Design the door of a press's 400 V starter box. It also carries the operator's buttons.

Positions are from the door's centre, seen from outside.
- Box: 407 x 221 mm outside, open at the front. A 3.5 mm foam strip inside the door must be pressed to 2.5 mm on the box's rim.
- Two weld-on hinges stand on the right, 65 mm above and below centre.
- Emergency stop: 150 left, 58 up. Start button: 2 left, 11 down. Both are standard 22 mm panel units, and the stop is struck with the palm.
- Lock knob with an M6 stud: 139 left, 21 down.
- Earth stud M6, welded on inside: 50 right, 92 down.
- A frame plate juts out 130 mm above centre, and another 258 mm to the right.
- It must open past 90 degrees for wiring.
- Oil mist, dust and vibration.
- 40 a year.

The door must stay flat under a palm and keep oil mist off live parts. A shallow tray does both, because its folded edges stiffen the sheet and lap over the box.

I use 1.5 mm DC01 sheet, laser-cut and folded with a 1.5 mm inner radius. Folding tools are standard, so 40 a year need none of their own. Outside it measures 412 x 226 mm, which leaves 1 mm all round the box and 17 mm below the frame plate above it.

The edges are 20 mm deep. With the foam pressed to 2.5 mm, they reach 16 mm past the box's rim, so drips run off outside. The corners are folded with gaps of 0.2 mm and then welded shut.

The two buttons get 22.3 mm holes, and the lock knob's M6 stud a 9 mm hole, which allows for play in the hinges.

Loose, oily hinges are no sure earth for a steel door with 400 V buttons, so an earth wire runs from the box to the stud inside. The stud and the hinges are welded on and need no holes.

The part in CadQuery (millimetres):

```python
"""Starter door. Its outer face is z = 0 and its edges point up z, so x runs to the left as seen from outside."""

import cadquery as cq

CLEAR = {3: 3.4, 4: 4.5, 5: 5.5, 6: 6.6, 8: 9, 10: 11, 12: 13.5, 16: 17.5, 20: 22, 24: 26}
BOX_W = 412
BOX_H = 226
DOOR_D = 20
BOX_T = 1.5
BOX_BEND = 1.5
CORNER_GAP = 0.2
PANEL_HOLE = 22.3
STOP_AT, START_AT, LOCK_AT = (-150, 58), (-2, -11), (-139, -21)


def block(plane, wide, z0, z1, half_length, bend, axis):
    """A bar along an axis, with its two bottom edges rounded."""
    return (
        cq.Workplane(plane)
        .center(0, (z0 + z1) / 2)
        .rect(wide, z1 - z0)
        .extrude(half_length, both=True)
        .faces("<Z")
        .edges("|" + axis)
        .fillet(bend)
    )


def tray(wide, high, deep):
    """A sheet with four edges folded up, as it is before its corners are welded."""
    r = BOX_BEND + BOX_T
    sheet = cq.Workplane("XY")
    for across, along, plane, axis in ((wide / 2, high / 2, "XZ", "Y"), (high / 2, wide / 2, "YZ", "X")):
        outside = block(plane, 2 * across, 0, deep, along - r, r, axis)
        inside = block(plane, 2 * (across - BOX_T), BOX_T, deep, along - r, BOX_BEND, axis)
        walls = (
            cq.Workplane(plane)
            .center(0, (r + deep) / 2)
            .pushPoints([(BOX_T / 2 - across, 0), (across - BOX_T / 2, 0)])
            .rect(BOX_T, deep - r)
            .extrude(along - BOX_T - CORNER_GAP, both=True)
        )
        sheet = sheet.add(outside.cut(inside).union(walls)) if not sheet.objects else sheet.union(outside.cut(inside).union(walls))
    return sheet


# 22 mm command devices
device_holes = (
    cq.Workplane("XY")
    .pushPoints([(-u, v) for u, v in (STOP_AT, START_AT)])
    .circle(PANEL_HOLE / 2)
    .extrude(BOX_T)
)
lock_hole = cq.Workplane("XY").center(-LOCK_AT[0], LOCK_AT[1]).circle(CLEAR[8] / 2).extrude(BOX_T)

door = tray(BOX_W, BOX_H, DOOR_D).cut(device_holes).cut(lock_hole)

result = door
```
